Under the cow's tail the milking stall needs a floor that lets dung and water fall through. Take the centre line of the front cross sill as zero and measure toward the rear. The sill supports you from 0 to 40, joists 40 wide are centred at 200, 420 and 620, and the rear sill runs from 760 to 840, where the stall ends. All tops are level. The deck sheet stops 2 mm ahead of zero, and the stall's sides are 775 apart.

An 800 kg cow can put 4 kN on one hoof, roughly 100 mm square, and a hoof mustn't drop into any opening. It's wet with urine and gets hosed daily. It must lift out for cleaning, yet not slide underfoot: four pegs, 12 thick and 20 long, are welded under it afterwards, centred at 48 and 752 and 10 in from its sides, and catch on the two sills. We build 1,000 stations a year, with one of these in each.

A flat plate that lies on the joists is the least that does this: 771 x 840 of 304, laser cut, with 10 mm corners. It's 12 mm thick, for the reason in the sum below. The 771 width leaves 2 mm each side, so it lifts out.

The openings are 24 slots, 25 wide and 340 long, in two rows of twelve at a pitch of 60. They run lengthwise and leave bars 35 wide. A 25 mm slot is far narrower than a hoof. The 40 mm web between the rows lies exactly on the middle joist.

The longest clear span is 180, between the first two joists. With the hoof's 4 kN shared by two bars, each sees 2,000 x (180/4 - 100/8) = 65 N m. In 8 mm plate a bar would have 373 mm³ and see about 174 MPa, below the yield of some 210. But a hoof centred on one bar reaches only 7.5 mm onto each neighbour, so that bar can see nearly all of the 4 kN: 130 N m. At 8 mm that would be 348 MPa, and the bar would bend for good. The bars run on over the joists, but the plate lies loose on them, so that can't be counted on.

Even 10 mm would see 223 MPa, so the plate is 12 mm thick. A bar then has 840 mm³ and sees 155 MPa at worst. The grate weighs some 42 kg, against 28 at 8 mm, so it takes two people to lift it out.

The model, in build123d:

```python
"""Dung grate. The origin is the middle of its underside, 420 behind the brief's zero; y runs toward the rear, z up."""

from build123d import *

BOX = 80
NEAR_X, FAR_X = 585, 1440  # centre lines of the stall's side sills, which are BOX wide
DECK_END = 3440
GRATE_Y = 2600
GRATE_T = 12  # one bar may bear a whole hoof
GRATE_SLOTS = 12
DECK_X0, DECK_X1 = NEAR_X + BOX / 2 + 2, FAR_X - BOX / 2 - 2

width, length = DECK_X1 - DECK_X0, DECK_END - GRATE_Y
with BuildPart() as p:
    with BuildSketch():
        RectangleRounded(width, length, 10)
        with GridLocations(60, length / 2 - 40, GRATE_SLOTS, 2):
            SlotOverall(length / 2 - 80, 25, rotation=90, mode=Mode.SUBTRACT)
    extrude(amount=GRATE_T)

result = p.part
```
